Each of a robot's two drive wheels has a small motor running at 4000 rpm, and this gear on its shaft starts the reduction. At the limit it passes on 0.014 N m, in both directions.

The shaft is 2 mm thick with a flat 0.7 mm from its axis along the last 4 mm. The mating plastic gear has 48 teeth of module 0.6 with a 20° pressure angle, shifted inward by 0.3 module. Its axis is 18.3 mm away, and its teeth lie between 0.3 and 3.3 mm from the shaft's end. A wall stands 0.4 mm beyond that end. The stage has to reduce by 3.69:1. The motor's bearings can't take a pressing force along the shaft. Grease and fine dust are present. We need 400,000 a year.

Ratio and centre distance fix 13 teeth of module 0.6. So few teeth would be undercut, so they are shifted outward by 0.3 module, which matches the mating gear's inward shift and keeps the centres at 18.3 mm.

The gear is 4 mm long, as long as the shaft's flat, and overlaps the mating teeth at both ends. The load is small: 0.014 / 0.0039 = 3.6 N at the teeth. What counts is wear, since each tooth here works 3.7 times as often as its partner's. Steel settles that, and at 400,000 a year pressing and sintering gives teeth and D-shaped bore in one stroke, with no cutting.

The bore is 2.06 mm with a flat. It slides on freely and is held with retaining compound, so nothing is pressed through the motor's bearings, and the flat carries the torque.

The part in CadQuery (millimetres):

```python
"""Small pinion."""

import math
import cadquery as cq

GLUE = 0.06


def polar(r, degrees):
    return r * math.cos(math.radians(degrees)), r * math.sin(math.radians(degrees))


MODULE, SHIFT, BACKLASH = 0.6, 0.3, 0.12
PINION = 13


def teeth(count):
    """A near-involute outline with a tooth on +x; pinions are shifted out and wheels in. Each flank is drawn as one arc, up to 0.02 mm off the involute on this pinion; the press tool is cut to the true curve."""
    pitch, pressure = MODULE * count / 2, math.radians(20)
    shift = SHIFT if count < 20 else -SHIFT
    base, tip, root = pitch * math.cos(pressure), pitch + MODULE * (1 + shift), pitch - MODULE * (1.25 - shift)
    involute = lambda a: math.tan(a) - a
    thick = MODULE * (math.pi / 2 + 2 * shift * math.tan(pressure)) - BACKLASH / 2
    half = lambda r: math.degrees(thick / (2 * pitch) + involute(pressure) - involute(math.acos(min(base / r, 1))))
    radii, step = (root, (root + tip) / 2, tip), 360 / count
    outline = cq.Workplane("XY").moveTo(*polar(root, -half(root)))
    for k in range(count):
        up, down = ([polar(r, k * step + way * half(r)) for r in radii[::-way]] for way in (-1, 1))
        outline = (
            outline.threePointArc(*up[1:])
            .lineTo(*down[0])
            .threePointArc(*down[1:])
            .lineTo(*polar(root, (k + 1) * step - half(root)))
        )
    return outline.close()


def d_shaft(d=4, flat=0.5):
    x = d / 2 - flat
    y = math.sqrt((d / 2) ** 2 - x**2)
    return cq.Workplane("XY").moveTo(x, y).threePointArc((-d / 2, 0), (x, -y)).close()


count = PINION
shaft = 2

pinion = teeth(count).extrude(4)
pinion = pinion.cut(d_shaft(shaft + GLUE, 0.3).extrude(4))

result = pinion
```
